We have a bridge-shaped stand of 3 mm stainless 304 sheet that carries a water cannon, and I want its upper corners stiffened from inside. One piece goes on each side, in the upright plane across the stand's middle: 80 a year.

Measure from the deck and the stand's centreline. The underside of the top is 67 mm up. The inner face of the side wall leans out by 15°: it is 69.7 mm from the centreline at the top and 87.7 at the deck. The upper bend has a 3 mm inside radius. The lower one curves away within 6 mm of the deck. A 60.3 mm water pipe runs along the centreline. When the jet pushes sideways, each wall takes up to about 450 N. The stand is painted after assembly and works wet.

Stress isn't the problem. The sideways jet tips the stand, so the 450 N runs up or down the wall. Suppose the piece alone passes it on to the top, through its top edge, which is 63.7 - 35.2 = 28.5 mm long and 3 mm thick: that is 450 / (28.5 x 3) = 5.3 MPa of push or pull. The lever from the wall's foot to the middle of that edge is 87.7 - 49.5 = 38.2 mm, which adds 450 x 38.2 / (3 x 28.5² / 6) = 42 MPa of bending. Together they stay under 50 MPa, and 304 yields at about 200 MPa. The piece is there to keep the angle between top and wall from working, so a flat gusset in the plane of the load is enough.

It is laser cut from the same 3 mm stainless 304 as the stand. Equal thickness and material make an easy weld, and there is nothing to bend.

Its top edge lies against the underside of the top, and its outer edge follows the wall's 15° lean. The corner between them is cut off by 6 mm to clear the inside of the bend. The lower edge stops 6 mm above the deck, clear of the lower bend. The inner edge is upright, 35.2 mm from the centreline, which leaves 5 mm to the pipe.

The part in CadQuery (millimetres):

```python
"""Pedestal rib, drawn lying flat. x: from the stand's centreline, y: up from the deck, z: through the sheet. DECK_TOP and PEDESTAL_TOP are heights above the floor."""

from math import cos, radians, tan
import cadquery as cq

DECK_TOP = 300
PIPE_D = 60.3
STEEL_T = 3
PEDESTAL_X = 72
PEDESTAL_TOP = 370
PEDESTAL_LEAN = 15

PEDESTAL_H = PEDESTAL_TOP - DECK_TOP

lean, top, inner = radians(PEDESTAL_LEAN), PEDESTAL_H - STEEL_T, PIPE_D / 2 + 5
wall = lambda z: PEDESTAL_X + (PEDESTAL_H - z) * tan(lean) - STEEL_T / cos(lean)
rib = (
    cq.Workplane("XY")
    .polyline([(inner, 6), (wall(6), 6), (wall(top - 6), top - 6), (wall(top) - 6, top), (inner, top)])
    .close()
    .extrude(STEEL_T)
    .edges("|Z").edges("<X").edges("<Y")
    .fillet(3)
)

result = rib
```
